A guide robot's head is a front and a rear shell, which meet in an upright seam through both ears. Inside each ear, this part joins them. Datum: the seam, at ear height, on the shells' inside.

- The front shell is fitted first and may carry the part for good. The rear shell must come off for service.
- The rear shell has holes for countersunk M4 screws 16 mm behind the seam, 11 mm above and below centre.
- An ear cap snaps in from outside by two pegs, 15 mm ahead of the seam and 11 mm above and below centre. Each is 7.4 mm long by 6 mm high, and its barbs catch on an edge 11 mm in from the shell's inside.
- The shells are 4 mm ABS. A ball of 200 mm radius fits their inside to about 1 mm.
- Someone may push the head with 100 N, shared by two ears.
- 200 a year.

A crowned face, slanted holes and through slots in a part the size of a matchbox, 200 times a year: I print it in PA12 powder.

The plate is 56 by 40 mm and lies half on each side of the seam. Its front half is bonded inside the front shell. That leaves over 800 mm² of glue around the pegs, so 50 N gives about 0.06 MPa. The outer face is crowned to 200 mm, so it follows the shell and the glue only fills what is left.

The rear half has two holes for M4 brass inserts, which stand up to repeated service where threads in nylon would wear. They are square to the crown, so the screw heads sit flush in the curved shell. They are cut 12 mm deep, so that they run right through the plate's back. Holes of 9.5 mm would hold the 8 mm inserts, but leave a floor that thins to 0.4 mm, which is too little to print soundly in PA12 powder, and a hot insert might push it out.

The thickness of 11 mm comes from the pegs, whose barbs catch on the plate's back. Their slots are 8 by 6.6 mm, which leaves 0.6 mm of play in length and in height. One plate fits either ear.

The model, in CadQuery:

```python
"""Ear plate. Bonded across the head's seam inside its front half; the rear half is screwed to it."""

import cadquery as cq

EAR_PLATE, EAR_CROWN, EAR_SCREW_AT = (56, 40, 11), 200, (16, 11)
PEG_HOLES = [(-15, -11), (-15, 11)]
PEG_SPAN = 8
PEG_W = 6
SIDES = (-1, 1)
INSERT_D = 5
INSERT_L = 8


def insert_hole(side):
    square_to_crown = cq.Plane(
        origin=(0, 0, -EAR_CROWN),
        xDir=(EAR_CROWN, 0, -EAR_SCREW_AT[0]),
        normal=(EAR_SCREW_AT[0], side * EAR_SCREW_AT[1], EAR_CROWN),
    )
    return (
        cq.Workplane(square_to_crown)
        .workplane(offset=EAR_CROWN)
        .circle(INSERT_D / 2)
        .extrude(-(INSERT_L + 4))  # right through: a floor would be too thin
    )


crown = cq.Workplane("XZ", origin=(0, 0, -EAR_CROWN)).sphere(EAR_CROWN)

plate = (
    cq.Workplane("XY")
    .box(EAR_PLATE[0], EAR_PLATE[1], 2 * EAR_PLATE[2])
    .edges("|Z")
    .fillet(8)
    .intersect(crown)
)

for side in SIDES:
    plate = plate.cut(insert_hole(side))

peg_holes = (
    cq.Workplane("XY")
    .pushPoints(PEG_HOLES)
    .box(PEG_SPAN, PEG_W + 0.6, 3 * EAR_PLATE[2])
)

result = plate.cut(peg_holes)
```
